Nine thousand a year are needed, three for each machine, to guide the spindle of a gas needle valve and carry its seal. Outward from the valve's axis, the 20 mm round body has a flat-bottomed socket of 10 mm diameter whose floor is at 5; the spindle's M6 x 1 thread is 14 mm long, lies at 7 to 21 when shut and moves 3 mm outward to open, stopping on a washer at 24, over which a gland nut of thread M12 x 1, its skirt reaching in to 16, squeezes a packing. Oxygen works at 7 bar and is tested at 10, and the joint to the body stays closed for life.

One turned brass sleeve does all three jobs: it joins the body, feeds the spindle and carries the gland nut. It runs from 5 to 24 mm, so its outer end is the washer's seat.

An M6 x 1 thread goes right through. The spindle's 14 mm of thread therefore stays fully engaged from shut to open.

The neck is 9.9 mm in diameter and enters the 10 mm socket by up to 5 mm, with 0.05 mm all round for silver braze. In the round body, less the 0.35 mm chamfer at the neck's tip, that gives about 125 mm². Gas at 10 bar pulls on it with 79 N. A spindle shut hard by hand pulls more: 1 N m on its M6 thread gives about 1 / (0.2 x 0.006) = 830 N. Both together make about 7 N/mm² of shear, a small part of what silver braze bears. The neck's wall outside the M6 thread is just under 2 mm.

The outer 10 mm carries the M12 x 1 thread for the gland nut. It starts at 14, so the nut's skirt at 16 has thread left to follow the packing as it wears.

CAD program (FreeCAD, mm):

```python
"""Valve bonnet."""

import FreeCAD as App
import Part
from FreeCAD import Vector

Z = Vector(0, 0, 1)
BRAZE_GAP = 0.1
UNION = (12, 1)
THREAD_L = 10
BONNET_IN = 5
BONNET_OUT = 24
BONNET_D = 10


def turned(profile):
    """A profile of (radius, z) revolved about z."""
    points = [Vector(r, 0, z) for r, z in profile]
    section = Part.Face(Part.makePolygon(points + points[:1]))
    return section.revolve(Vector(0, 0, 0), Z, 360)


def male_end(size, neck_d, z1, length=THREAD_L):
    """A threaded end that finishes at z1, rising from its neck."""
    r = size[0] / 2
    return [(neck_d / 2, z1 - length), (r, z1 - length), (r, z1 - 0.7), (r - 0.7, z1)]


BONNET = [(3, BONNET_IN), (4.6, BONNET_IN), ((BONNET_D - BRAZE_GAP) / 2, BONNET_IN + 0.35), *male_end(UNION, BONNET_D - BRAZE_GAP, BONNET_OUT), (3, BONNET_OUT)]

result = turned(BONNET)
Part.show(result)
```
